Design the ring that holds a flashlight's reflector and lens in the bezel, so that they unscrew as one unit. z = 0 is the inner face of the bezel's shoulder, forward positive.

Behind z = 0 the bezel's skirt has a 57.2 mm bore, and the corner up to the shoulder is rounded 0.7 mm. Ahead of it the inside tapers from 61 mm across at z = 0 to 51.2 mm at z = 14.8.

The reflector's flange is 48 mm across and 0.4 mm thick, with its rear face at z = 11.6; it is flat outside 43 mm, and its bowl hangs through the ring. A 48 × 2 mm lens lies on the flange, then a gasket that pushes everything rearward with roughly 100 N.

The reflector is live and the bezel earthed, so keep them apart. The ring goes in from behind, once, by hand and without fasteners. Moulds are plain two-part. Yearly need: 250,000.

Insulation and a one-time snap point to moulded ABS.

The front is a cup. A ledge with a 44 mm opening carries the flat of the flange at z = 11.6, and a 3.2 mm rim, 48.6 mm inside, centres flange and lens and keeps them off the bezel.

Behind it, twelve legs lean outward to feet 58.8 mm across. Each foot bends in 0.8 mm to pass the skirt. With walls of 1.3 mm at the root and slits 9.8 mm long, the strain would be about 1.5 × 1.3 × 0.8 / 9.8² = 1.6% if the legs were flat. They are arcs some 12 mm wide and 0.7 mm deep, which puts their inner edges 1.1 mm from the neutral axis instead of 0.65 mm: 3 × 1.1 × 0.8 / 9.8² = 2.7%. That is about where ABS yields, so the legs should survive their one snap but may keep a little set. The lean makes the gasket's push spread the feet over the shoulder instead of closing them.

The slits are 2 mm wide at the foot and narrow forward, so the core draws out of them.

The weak spot is the hold: of the 0.8 mm overlap only 0.1 mm lies beyond the rounded corner, and any set in the legs eats into that, so it needs a pull test.

The part in CadQuery (millimetres):

```python
"""Reflector ring."""

import cadquery as cq

SHELL = 0.5
THREAD_DEEP = 0.75
THREAD_PLAY = 0.15
BARREL_AT = 8.5
RIBS = 46
RIB_FROM = 12.2
RIB_PITCH = 2.55
RIB_TO = RIB_FROM + RIBS * RIB_PITCH
HEAD_AT = BARREL_AT + RIB_TO
HEAD_L = 34.4
HEAD_R = 30.5
BEZEL_AT = HEAD_AT + HEAD_L
BEZEL_L = 16.6
SKIRT_R = HEAD_R - SHELL - THREAD_PLAY - THREAD_DEEP
LENS_D, LENS_T = 48, 2
GASKET_T = 2
GASKET_SQUEEZE = 0.4
MIRROR_T = 0.4
LENS_AT = BEZEL_AT + BEZEL_L - SHELL - GASKET_T + GASKET_SQUEEZE - LENS_T
RING_WALL, RING_BARB, RING_TOP_R, RING_LEDGE_R, RING_RIM_H, RING_PLAY = 1.2, 0.8, 25.3, 22, 3.2, 0.3
RING_SLITS, SLIT_W, SLIT_L = 12, 2, 9.8
RING_AT, RING_FOOT_R = BEZEL_AT + SHELL, SKIRT_R - SHELL + RING_BARB
LEDGE = LENS_AT - MIRROR_T - RING_AT
DRAFT_STEP = 0.05

RING_OUTSIDE = [(RING_FOOT_R, 0), (RING_FOOT_R - DRAFT_STEP, RING_WALL), (RING_TOP_R, LEDGE + RING_RIM_H)]

recess, under = LENS_D / 2 + RING_PLAY, LEDGE - RING_WALL
section = (
    cq.Sketch()
    .polygon([
        *RING_OUTSIDE,
        (recess + DRAFT_STEP, LEDGE + RING_RIM_H),
        (recess, LEDGE),
        (RING_LEDGE_R, LEDGE),
        (RING_LEDGE_R + DRAFT_STEP, under),
        (RING_TOP_R, under),
        (RING_FOOT_R - RING_WALL, 0),
        RING_OUTSIDE[0],
    ])
    .vertices(cq.selectors.NearestToPointSelector((recess, LEDGE, 0)))
    .fillet(RING_PLAY)
    .reset()
    .vertices(cq.selectors.NearestToPointSelector((RING_TOP_R, under, 0)))
    .fillet(RING_WALL / 2)
    .reset()
)
ring = cq.Workplane("XZ").placeSketch(section).revolve(360, (0, 0, 0), (0, 1, 0))

slit_outline = (
    cq.Sketch()
    .polygon([
        (-SLIT_W / 2, 0),
        (SLIT_W / 2, 0),
        (SLIT_W / 3, SLIT_L),
        (-SLIT_W / 3, SLIT_L),
        (-SLIT_W / 2, 0),
    ])
    .vertices(">Y")
    .fillet(SLIT_W / 4)
    .reset()
)
slit = cq.Workplane("YZ").placeSketch(slit_outline).extrude(LENS_D)
for k in range(RING_SLITS):
    ring = ring.cut(slit.rotate((0, 0, 0), (0, 0, 1), (k + 0.5) * 360 / RING_SLITS))

result = ring
```
